A soft silicone seal lets a shaft rock in the stern of a toy. In section it is a U, open aft: an outer rim, a web at the front and an inner sleeve on the shaft. The rim must be squeezed outward into its seat, but it is too soft to do that alone. Design what goes inside the U.

Datum: the web's aft face, X aft. The rim's inside is 5.1 mm across and must stay at that size; a fixed shoulder with a 4.4 mm hole closes the space at X 1.7. The sleeve, stretched on the shaft, is 2.4 mm across. At X 1.65 the tail's neck butts on it, 2.4 mm across there and widening evenly to 2.8 mm at X 3.05. Sleeve and neck swing together, 15° each way about a point at X -0.15, up to 5 times a second, and should not bind. The part is pushed in from the open end by hand. Bath water reaches it. 500,000 a year.

The outside is settled by the seal: 5.1 mm across and 1.7 mm long, so the ring fills the U between web and shoulder and backs the rim all along. A 0.2 mm chamfer on the front edge helps it in without nicking the silicone.

The bore is the real choice. The sleeve and the neck behind it lean further the further aft they get. At full swing the neck's front corner lies at X 1.28, 1.8 x sin 15° + 1.2 x cos 15° = 1.625 mm from the axis, and its flared side runs on at 23.1°. At X 1.7 it reaches 1.625 + 0.422 x tan 23.1° = 1.81 mm, so a straight 3.3 mm bore would bind. The bore is therefore crowned: 3.3 mm in the middle and 3.9 mm at both mouths. That leaves 0.14 mm at the crown and at the aft mouth, and a smooth curve if the sleeve does touch. The tightest place is near X 1.38, where the neck reaches 1.625 + 0.104 x tan 23.1° = 1.669 mm and the bore's radius is 1.759 mm: 0.09 mm is left.

Acetal is stiff, slippery and takes up little water, so the size holds. It is injection moulded, and two pins that meet at the crown form the bore without an undercut.

The model, in FreeCAD:

```python
"""Support ring. Its bore is crowned, so that the seal's inner sleeve can rock in it.

Z here is the brief's X: Z = 0 is the web's aft face, and Z runs aft.
"""

import FreeCAD as App
import Part
from FreeCAD import Vector

SEAL_LENGTH = 2.2
SEAL_WALL = 0.5
SUPPORT_OD, SUPPORT_BORE, SUPPORT_MOUTH = 5.1, 3.3, 3.9
SUPPORT_LENGTH = SEAL_LENGTH - SEAL_WALL
CHAMFER = 0.2

out, mouth_r = SUPPORT_OD / 2, SUPPORT_MOUTH / 2
outline = Part.makePolygon([
    Vector(mouth_r, 0, 0),
    Vector(out - CHAMFER, 0, 0),
    Vector(out, 0, CHAMFER),
    Vector(out, 0, SUPPORT_LENGTH),
    Vector(mouth_r, 0, SUPPORT_LENGTH),
])
crown = Part.Arc(
    Vector(mouth_r, 0, SUPPORT_LENGTH),
    Vector(SUPPORT_BORE / 2, 0, SUPPORT_LENGTH / 2),
    Vector(mouth_r, 0, 0),
).toShape()
profile = Part.Face(Part.Wire(outline.Edges + [crown]))
ring = profile.revolve(Vector(0, 0, 0), Vector(0, 0, 1), 360)

result = ring
Part.show(result)
```
